This shaft takes the torque from a servo's last pinion to its arm. Its lower end is z = 0, and distances are in mm.

- Bearings: 2×5×2.5 from z 2.9 to 5.4, fixed in the case, and 5×8×2 from z 10.8 to 12.8, which stays on the shaft. The shaft must lift out by hand.
- Pinion: 9 teeth, module 0.3, 20°, shift +0.4, 5.95 away, from z 7.0 to 9.25. Reduction 30:9.
- On the pinion's axis are two wheels: Ø8.44 up to z 6.0, and Ø9.4 from z 9.25 to 10.35.
- Potentiometer: a D-shaped hole, Ø1.975 with its flat 0.58 from the axis, up to z 2.3.
- Arm: 25-tooth, 5 mm spline from z 14.2 to 17, and an M2×4 screw, 2.7 of it in the shaft.

Stall is 0.69 N m with 69 N on the arm at z 17.5, or 92 N in its inner hole. Travel ±63°. 10,000 a year.

The weak point is where the 9.4 mm wheel passes. With 0.05 mm of gap, a neck of 2.4 mm is left. Torsion there is 16 x 690 / (π x 2.4³) = 254 MPa, and with about 350 MPa of bending the total is some 560, or 610 at the inner hole. So it is one piece of 42CrMo4, hardened through to a yield of about 1,400, with 0.25 mm fillets at both ends of the neck.

A metal-injection moulded blank brings the spline. The journals are turned and ground, and the 30 teeth, 1.7 mm wide, are hobbed.

The upper journal is 5.008 mm, a press fit, with a collar of 5.5 mm under the bearing. The lower one is 1.995 mm and slides, so the shaft lifts out. Above it the hub is 3.2 mm thick, which clears the lower wheel by 0.13 mm. A flat 0.6 mm from the axis turns the potentiometer without play. The top is tapped M2, 3.6 mm deep.

The model, in CadQuery:

```python
"""Output shaft."""

from math import acos, cos, pi, radians, sin, tan
import cadquery as cq


class Bearing:
    def __init__(self, bore, outside, width, ring, balls):
        self.bore, self.outside, self.width, self.ring, self.balls = bore, outside, width, ring, balls


class Gear:
    def __init__(self, teeth, module, shift, tip, thinned, angle=20):
        self.teeth, self.module, self.shift = teeth, module, shift
        self.tip, self.thinned, self.angle = tip, thinned, angle


PIN_B_X = 0
OUTPUT_X = 5.95
LEAD_IN = 0.3
LEAD_IN_ANGLE = 30
LEAD_IN_W = LEAD_IN * tan(radians(LEAD_IN_ANGLE))
DECK_Z = 20.2
UPPER_BEARING, LOWER_BEARING = Bearing(5, 8, 2, 0.4, 12), Bearing(2, 5, 2.5, 0.45, 7)  # 675ZZ, MR52ZZ: sized for the rated load; stall is no working load
JOURNAL_PRESS = 0.008
JOURNAL_PLAY = 0.005
ARM_SCREW_D = 2
ARM_SCREW_P = 0.4
UPPER_WHEEL = Gear(45, 0.2, 0.24, 9.4, 0.015)
OUTPUT_GEAR = Gear(30, 0.3, -0.05, 9.54, 0.01)
SPLINE = Gear(25, 0.2, -0.6, 4.96, 0.01, 30)  # mini servo spline, 25 teeth on 5 mm
ROOT_ROUND = 0.3  # height of the rounded root, in modules
RUNNING_PLAY = 0.05
SHAFT_Z, SHAFT_L = 14.8, 17
LOWER_JOURNAL_D = LOWER_BEARING.bore - JOURNAL_PLAY  # slides into its bearing, so that the gears lift out by hand
UPPER_JOURNAL_D = UPPER_BEARING.bore + JOURNAL_PRESS
HUB_Z, HUB_D, HUB_CHAMFER = DECK_Z - SHAFT_Z, 3.2, 0.25
GEAR_Z, GEAR_T, GEAR_CHAMFER = 7.3, 1.7, 0.15
NECK_D = 2 * (OUTPUT_X - PIN_B_X - RUNNING_PLAY) - UPPER_WHEEL.tip
NECK_FILLET, COLLAR_Z, COLLAR_D, COLLAR_T = 0.25, 10.6, 5.5, 0.2
JOURNAL_Z = COLLAR_Z + COLLAR_T
RELIEF_Z, RELIEF_D = JOURNAL_Z + UPPER_BEARING.width, 4.2
SPLINE_L, SPLINE_CHAMFER = 2.8, 0.3
THREAD_L, TAP_DRILL_L, COUNTERSINK_D = 3.6, 4.4, 2.6
KEY_FLAT, KEY_L = 0.6, 2.7  # the flat under the lower bearing that turns the potentiometer


def polar(r, angle):
    return r * cos(angle), r * sin(angle)


def root_d(gear):
    return gear.module * (gear.teeth - 2.5 + 2 * gear.shift)


def flank(gear, foot, outer):
    """Radius and half angle of a tooth at five points of its involute, from the foot's radius to the outer diameter."""
    pressure = radians(gear.angle)
    base = gear.module * gear.teeth / 2 * cos(pressure)
    half = (pi / 2 + 2 * gear.shift * tan(pressure) - gear.thinned / gear.module) / gear.teeth + tan(pressure) - pressure
    start = max(foot, base)
    radii = [start + (outer / 2 - start) * (k / 4) ** 1.5 for k in range(5)]
    return [(r, half - tan(acos(base / r)) + acos(base / r)) for r in radii]


def toothed(gear, outer):
    """The outline of a spur gear with rounded roots, and one tooth on +x."""
    inner, pitch = root_d(gear), 2 * pi / gear.teeth
    foot = inner / 2 + ROOT_ROUND * gear.module
    side = flank(gear, foot, outer)
    (start, wide), (tip, narrow) = side[0], side[-1]
    outline = cq.Workplane("XY").moveTo(*polar(foot, -wide))
    for middle in (k * pitch for k in range(gear.teeth)):
        if start > foot + 1e-6:
            outline = outline.lineTo(*polar(start, middle - wide))
        outline = (
            outline
            .spline([polar(r, middle - a) for r, a in side[1:]], includeCurrent=True)
            .threePointArc(polar(tip, middle), polar(tip, middle + narrow))
            .spline([polar(r, middle + a) for r, a in side[-2::-1]], includeCurrent=True)
        )
        if start > foot + 1e-6:
            outline = outline.lineTo(*polar(foot, middle + wide))
        outline = outline.threePointArc(polar(inner / 2, middle + pitch / 2), polar(foot, middle + pitch - wide))
    return outline.close()


def shaft_outline():
    """Radius and height of the output shaft's blank, from its lower end up."""
    low, high, gear, spline = LOWER_JOURNAL_D / 2, UPPER_JOURNAL_D / 2, OUTPUT_GEAR.tip / 2, SPLINE.tip / 2
    gear_top, spline_z = GEAR_Z + GEAR_T, SHAFT_L - SPLINE_L
    return [(low - LEAD_IN_W, 0), (low, LEAD_IN), (low, HUB_Z), (HUB_D / 2 - HUB_CHAMFER, HUB_Z), (HUB_D / 2, HUB_Z + HUB_CHAMFER), (HUB_D / 2, GEAR_Z),
            (gear, GEAR_Z), (gear, gear_top - GEAR_CHAMFER), (gear - GEAR_CHAMFER, gear_top),
            (NECK_D / 2, gear_top), (NECK_D / 2, COLLAR_Z), (COLLAR_D / 2, COLLAR_Z), (COLLAR_D / 2, JOURNAL_Z),
            (high, JOURNAL_Z), (high, RELIEF_Z - LEAD_IN), (high - LEAD_IN_W, RELIEF_Z), (RELIEF_D / 2, RELIEF_Z), (RELIEF_D / 2, spline_z),
            (spline, spline_z), (spline, SHAFT_L - SPLINE_CHAMFER), (spline - SPLINE_CHAMFER, SHAFT_L)]


shaft = (
    cq.Workplane("XZ")
    .polyline([(0, 0), *shaft_outline(), (0, SHAFT_L)])
    .close()
    .revolve(360, (0, 0), (0, 1))
    .edges("%CIRCLE")
    .filter(lambda e: abs(e.radius() - NECK_D / 2) < 1e-4)
    .fillet(NECK_FILLET)
)

# Tooth gaps of the gear and the spline
for gear, z, length in ((OUTPUT_GEAR, GEAR_Z, GEAR_T), (SPLINE, SHAFT_L - SPLINE_L, SPLINE_L)):
    teeth = toothed(gear, gear.tip + 0.02).extrude(length)
    gaps = cq.Workplane("XY").circle(OUTPUT_GEAR.tip).extrude(length).cut(teeth)
    shaft = shaft.cut(gaps.translate((0, 0, z)))

# M2 thread for the arm's screw
shaft = (
    shaft
    .faces(">Z").workplane(origin=(0, 0, SHAFT_L))
    .cskHole(ARM_SCREW_D, COUNTERSINK_D, 90, THREAD_L)
    .faces(">Z").workplane(origin=(0, 0, SHAFT_L))
    .hole(ARM_SCREW_D - ARM_SCREW_P, TAP_DRILL_L)
)

# Flat for the potentiometer
shaft = shaft.cut(
    cq.Workplane("XY", origin=(KEY_FLAT, 0, 0)).box(HUB_D, HUB_D, KEY_L, centered=(False, True, False))
)

result = shaft
```
